The spine of a slender tower is bent from thin sheet, and each of its three sides ends in a foot turned outward. When the tower rocks, it tries to peel the foot off its base. This part holds the foot down. Distances count outward from the tower's axis.

- Foot: aluminium, 1.5 mm thick and 120 mm wide, flat from 67 mm, where its bend ends, out to 84 mm.
- It has four 4.5 mm holes in a row at 75 mm, 32 mm apart.
- Base: an aluminium flange, 8 mm thick, with M4 threads under those holes.
- Load: up to 1.9 kN upward, spread along the bend.
- The sheet must be held as close to its bend as possible, over its whole width.
- Free height above the foot: 30 mm.
- 450 a year.

Screw heads alone would leave the sheet free between them and far from the bend, so a stiff bar has to spread their force. It is 120 mm long, like the foot, and 15 mm wide. With its screws on the middle line, its edge lies at 67.5 mm, only 0.5 from the end of the bend.

The bar pivots on its outer edge, 17.75 mm from the pull, so its screws, 7.5 mm from that edge, hold 1,900 × 17.75/7.5 = 4.5 kN. The thickness follows from the load between screws: 4,500/120 = 37.5 N/mm over 32 mm makes about 37.5 × 32²/10 = 3.8 N m. At a hole, 10.5 × 5²/6 = 44 mm³ remains, so 5 mm of aluminium 5052-H32 sees 87 MPa, against a yield of 193.

Each M4 takes a quarter of the 4.5 kN, or 1.1 kN.

It is cut flat by laser, with 2 mm corners, and the four 4.5 mm holes are drilled.

The model, in build123d:

```python
"""Spine clamp. Its underside lies on z = 0 and its row of holes along x; the origin is the bar's middle, 75 mm out from the tower's axis."""

from build123d import *

CLEAR = {3: 3.4, 4: 4.5, 5: 5.5, 6: 6.6}  # clearance holes, ISO 273
SPINE_FOOT_W, SPINE_FOOT_PITCH, SPINE_FOOT_SCREWS = 120, 32, 4
CLAMP_W, CLAMP_T = 15, 5  # a bar holds each plate's foot down right up to its bend
CLAMP_HOLES = GridLocations(SPINE_FOOT_PITCH, 0, SPINE_FOOT_SCREWS, 1).locations

with BuildPart() as clamp:
    with BuildSketch():
        RectangleRounded(SPINE_FOOT_W, CLAMP_W, 2)
        with Locations(*CLAMP_HOLES):
            Circle(CLEAR[4] / 2, mode=Mode.SUBTRACT)
    extrude(amount=CLAMP_T)

result = clamp.part
```
